At one end of a robot's sweeping roller, this part holds the reduction gears and the motor, and keeps hair out. Take the roller axis as origin, x rearward, y up, and z outward from the roller housing's end face. The housing has a 25 mm seat at the origin, round above and open below, and screw pilots at (−12.7, 36.7) and (26.7, 28.3). The output gear runs in a sealed 12 × 21 × 5 mm bearing at z −3 to 2; a 2 mm gear pin, whose outer end the cover holds, stands at (3.2, 15.1); the motor, with its face at z 0, a 10 mm boss and two M2.5 holes 16 mm apart across the gear line, centres on (7.9, 37.3). Gears reach 23.4 mm diameter at the output and 33.2 mm at the pin. Case and cover have 16 mm up to the next wall. Jam torque is 0.25 N·m; 300,000 yearly.

Three axes must hold their spacing, so a single cup in glass-filled nylon carries bearing, pin and motor. It is moulded with 2 mm walls and 1° of draft.

The cup is 12.5 mm deep. That leaves 3.5 mm for the cover and a gap to the wall. The outline follows the gears, with inner radii of 12.5 mm at the output and 17.5 mm at the pin, which leaves 0.6 to 0.9 mm outside the teeth.

A 24.8 mm boss enters the housing's seat and centres the drive on the roller sideways and upward; the screws keep it from sinking. The bearing presses into the same boss from inside, against a lip.

The two ears have clear holes, so long screws can clamp cover, case and housing together. The gear pin sits in a blind hole, only 1.5 mm deep, so the cover must hold its other end.

The part in build123d (millimetres):

```python
"""Roller case."""

import math
from build123d import *

def polar(radius, angle, about=(0, 0)):
    return about[0] + radius * math.cos(math.radians(angle)), about[1] + radius * math.sin(math.radians(angle))


DRAFT, BOSS_DRAFT, CASE_DRAFT = 0.6, 1, 1
WALL = 2
PRESS, PIN_PRESS = 0.05, 0.02           # taken off a plastic bore that grips; off a metal one, or one that grips a thin pin
SMALL = dict(boss=5.2, pilot=1.7, hole=2.4, deep=6.5)       # for a 2.2 tapping screw; the one through these ears is 19 long
EAR_SINK = 2
PINION = 12
COARSE = dict(module=0.7, teeth=46, wheel=4, pinion=5.5)
GEAR_PIN = 2
PIN_FLOOR = 0.9
ROLLER_TEETH, ROLLER_PINION, ROLLER_TRAIN, ROLLER_CASE_H = 32, 19, 78, 12.5
ROLLER_STEP = COARSE["module"] * (ROLLER_TEETH + PINION) / 2
ROLLER_AXES = [polar(ROLLER_STEP, ROLLER_TRAIN), polar(ROLLER_STEP + COARSE["module"] * (COARSE["teeth"] + ROLLER_PINION) / 2, ROLLER_TRAIN)]
ROLLER_EARS = [(-12.7, 36.7), (26.7, 28.3)]


def disc(d, at=(0, 0)):
    return Face(Wire.make_circle(d / 2, Plane(origin=(*at, 0))))


def discs(d, places):
    return [disc(d, at) for at in places]


def hull(*circles):
    """A band drawn tight round circles (centre, radius), given anticlockwise."""
    ring = list(zip(circles, circles[1:] + circles[:1]))
    ways = [math.degrees(math.atan2(b[1] - a[1], b[0] - a[0]) - math.acos((r - s) / math.dist(a, b))) for (a, r), (b, s) in ring]
    edges = []
    for ((a, r), (b, s)), before, way in zip(ring, ways[-1:] + ways, ways):
        turn = (way - before) % 360
        if 0.01 < turn < 359.99:
            edges.append(Edge.make_three_point_arc(*(polar(r, before + turn * k / 2, a) for k in range(3))))
        edges.append(Edge.make_line(polar(r, way, a), polar(s, way, b)))
    return Face(Wire(edges))


def slot(a, b, w):
    return hull((a, w / 2), (b, w / 2))


def drawn(sketch, start, end, along="Z", draft=DRAFT):
    plane, sense = {"X": (Plane.YZ, 1), "Y": (Plane.XZ, -1), "Z": (Plane.XY, 1)}[along]
    base, way = plane.offset(sense * start), plane.z_dir * math.copysign(1, sense * (end - start))
    solids = []
    for face in (f for s in (sketch if isinstance(sketch, list) else [sketch]) for f in s.faces()):
        prism = extrude(base * face, abs(end - start), dir=way, mode=Mode.PRIVATE).solid()
        walls = [f for f in prism.faces() if abs(f.normal_at().dot(way)) < 0.5]
        solids.append(prism.draft(walls, Plane(base.origin, z_dir=way), draft) if draft else prism)
    return solids


def pad(sketch, start, end, along="Z", draft=DRAFT):
    add(drawn(sketch, start, end, along, draft))


def pocket(sketch, start, end, along="Z", draft=DRAFT):
    add(drawn(sketch, start, end, along, draft), mode=Mode.SUBTRACT)


def plate(sketch, start, end, along="Z"):
    pad(sketch, start, end, along, 0)


def pierce(sketch, start, end, along="Z"):
    pocket(sketch, start, end, along, 0)


def lead_in(d, places, mouth, way, size=0.4):
    """A chamfer at the mouth of bores that run from there `way` along Z."""
    pocket(discs(d + 2 * size, places), mouth, mouth + way * (size + 0.1), draft=45)


def motor_holes(at, heading, pitch):
    return [polar(pitch / 2, heading + a, at) for a in (90, -90)]


ROLLER_MOTOR_SCREWS = motor_holes(ROLLER_AXES[1], ROLLER_TRAIN, 16)


def roller_case_outline(less=0.0):
    return hull(((0, 0), 14.5 - less), (ROLLER_AXES[0], 19.5 - less), (ROLLER_AXES[1], 15 - less), (ROLLER_AXES[0], 19.5 - less))


ROLLER_INWARD = (-8, 156)

rim = ROLLER_CASE_H
with BuildPart() as case:
    pad(roller_case_outline(), rim, 0, draft=CASE_DRAFT)
    pad([slot(at, polar(2.8, a, at), SMALL["boss"]) for at, a in zip(ROLLER_EARS, ROLLER_INWARD)], rim - EAR_SINK, 0)
    pocket(roller_case_outline(WALL), rim, WALL, draft=CASE_DRAFT)
    pad(disc(24.8), 0, -4.2)
    pierce(disc(21 - PRESS), WALL, -3)      # bearing 6801
    plate(disc(5, ROLLER_AXES[0]), WALL, WALL + 0.4)
    pierce([disc(17), disc(10.1, ROLLER_AXES[1]), *discs(2.8, ROLLER_MOTOR_SCREWS)], -5, rim - EAR_SINK)
    pierce(disc(GEAR_PIN - PIN_PRESS, ROLLER_AXES[0]), PIN_FLOOR, rim)
    lead_in(21, [(0, 0)], WALL, -1)
    lead_in(10.1, ROLLER_AXES[1:], 0, 1)
    pocket(discs(2.8, ROLLER_EARS), rim - EAR_SINK, 0, draft=BOSS_DRAFT)

result = case.part
```
